A gantry's beam runs between two of these plates, each riding on a rail carriage. 300 a year; one shape for both sides would help.

Datum: the carriage's centre; mm back/up.

Outer face:
- carriage, 58.8 x 32, four M3 on a 25 square; its upper edge is the reference for squareness
- belt clamp, M3 at 51/19.6 and 69/19.6

Inner face:
- beam, 36 x 92 high, centred at 66/-73, M5 at 74/-114 and 74/-32
- beam brackets, M4 at 44/-98 and 44/-48
- cable tray, M4 at 90/-2 and 120/-2
- left only: motor bracket, M4 at 133/-47.4 and 133/-19.4; chain shelf, M4 screws from inside at 68/47 and 112/47; a home switch touches at 43/36
- right only: belt tension screw, M4 at 88/-33.4

Keep below 60 up and within 142 back, where the belt motor's pulley starts.

A pipetting head presses with 80 N, 81 in front of the beam's centre; the belt pulls 30 N. Ethanol is about.

All the neighbours meet this part on two parallel faces, so a flat plate is enough: 8 mm 6061, laser cut, drilled and anodised. Every hole goes right through and both sides' holes are in each plate, so one shape serves left and right.

Strength is no issue. The head's twist, 80 N x 81 mm = 6.5 N m, acts in the plane of a plate that is over 200 mm wide at the upper beam screw. The thickness serves the joints instead: it gives the M4 threads for the chain shelf a length of two diameters.

Squareness can't be left to screws in clearance holes. Two reamed holes of 2.97 mm, 36 mm apart, take 3 mm dowels that rest on the carriage's upper edge. The gantry's weight won't keep both seated: its centre lies about 40 mm behind the carriage's, behind both dowels, and it lifts the front one. So the plate is pressed down on both while the carriage's screws are tightened.

The beam must be square to the plate too. Its M5 screws alone, 82 mm apart in 5.5 mm holes, would let it tilt by 0.5 / 82, or 0.35 degrees. So two more reamed holes of 2.97 mm, at 85.5/-110 and 85.5/-50, take 3 mm dowels that stand out from the inner face. The beam's back is pressed against them while its screws are tightened.

The belt clamp and the chain shelf get threads, as their screws end in the plate. The other screw holes are clear. The outline, 235 x 252 mm, has corners rounded to 6 mm.

The part in CadQuery (millimetres):

```python
"""End plate. x runs back and y up; the brief's datum, the carriage's centre, lies at (440, 664)."""

import math
import cadquery as cq

SIDES = (-1, 1)
CLEAR = {2.5: 2.9, 3: 3.4, 4: 4.5, 5: 5.5, 8: 9}  # clearance holes
DOWEL_D = 3
DOWEL_SEAT = 2.97
PLATE = 8
RAIL_15 = dict(w=15, h=10, pitch=40, top=16, gap=4, wide=32, long=58.8, holes=25, deep=4)  # miniature profile rails, long carriages
Y_BLOCK = (440, 664)
Y_DOWELS = [(Y_BLOCK[0] + s * 18, Y_BLOCK[1] + (RAIL_15["wide"] + DOWEL_D) / 2) for s in SIDES]  # they lie on the carriage's datum side
BEAM_Y = 506
BEAM_Z = 591
BEAM_W = 36
BEAM_H = 92
BEAM_ROW = 41
BEAM_FRONT = BEAM_Y - BEAM_W / 2
BEAM_BACK = BEAM_Y + BEAM_W / 2
SHELF_Z = BEAM_H / 2 + RAIL_15["top"]
BEAM_ENDS = [(BEAM_Y + 8, BEAM_Z + s * BEAM_ROW) for s in SIDES]
BEAM_DOWELS = [(BEAM_BACK + DOWEL_D / 2, BEAM_Z + z) for z in (-37, 23)]  # the beam's back lies on them
BRACKET_ENDS = [(BEAM_FRONT - PLATE / 2, BEAM_Z + s * 25) for s in SIDES]
BELT_LEAD = 40
BELT_OUT = 8
CLAMP_REACH = 20
PITCH_R = BELT_LEAD / math.tau
Y_BELT_Z = 710
Y_CLAMP_Y = 500
Y_CLAMP_Z = Y_BELT_Z - PITCH_R - CLAMP_REACH
X_CLAMP_Y = BEAM_BACK + PLATE
X_CLAMP_Z = BEAM_Z + SHELF_Z + PLATE / 2
X_BELT_Z = X_CLAMP_Z - CLAMP_REACH - PITCH_R
X_MOTOR_Y = X_CLAMP_Y + 3 * BELT_OUT
MOUNT_HOLES = [(X_MOTOR_Y + 17, X_BELT_Z + s * 14) for s in SIDES]
TRAY_HOLES = [(530, 662), (560, 662)]
ANCHORS = [(400, 801), (530, 726)]
ANCHOR_HOLES = [[(y + s * 22, z - 15) for s in SIDES] for y, z in ANCHORS]


def corners(w, h, at=(0, 0)):
    return [(at[0] + a * w / 2, at[1] + b * h / 2) for a in SIDES for b in SIDES]


result = (
    cq.Workplane("XY")
    .polyline([(410, 470), (535, 470), (580, 600), (580, 722), (345, 722), (345, 690)])
    .close()
    .extrude(PLATE)
    .edges("|Z")
    .fillet(6)
    .faces(">Z")
    .workplane(origin=(0, 0, PLATE))
    .pushPoints(corners(RAIL_15["holes"], RAIL_15["holes"], Y_BLOCK))
    .hole(CLEAR[3])
    .pushPoints(BEAM_ENDS)
    .hole(CLEAR[5])
    .pushPoints(BRACKET_ENDS + MOUNT_HOLES + [(BEAM_BACK + PLATE / 2, X_BELT_Z)])
    .hole(CLEAR[4])
    .pushPoints(Y_DOWELS + BEAM_DOWELS)
    .hole(DOWEL_SEAT)
    .pushPoints(TRAY_HOLES)
    .hole(CLEAR[4])
    .pushPoints(ANCHOR_HOLES[1])
    .hole(4)
    .pushPoints([(Y_CLAMP_Y + s * 9, Y_CLAMP_Z) for s in SIDES])
    .hole(3)
)
```
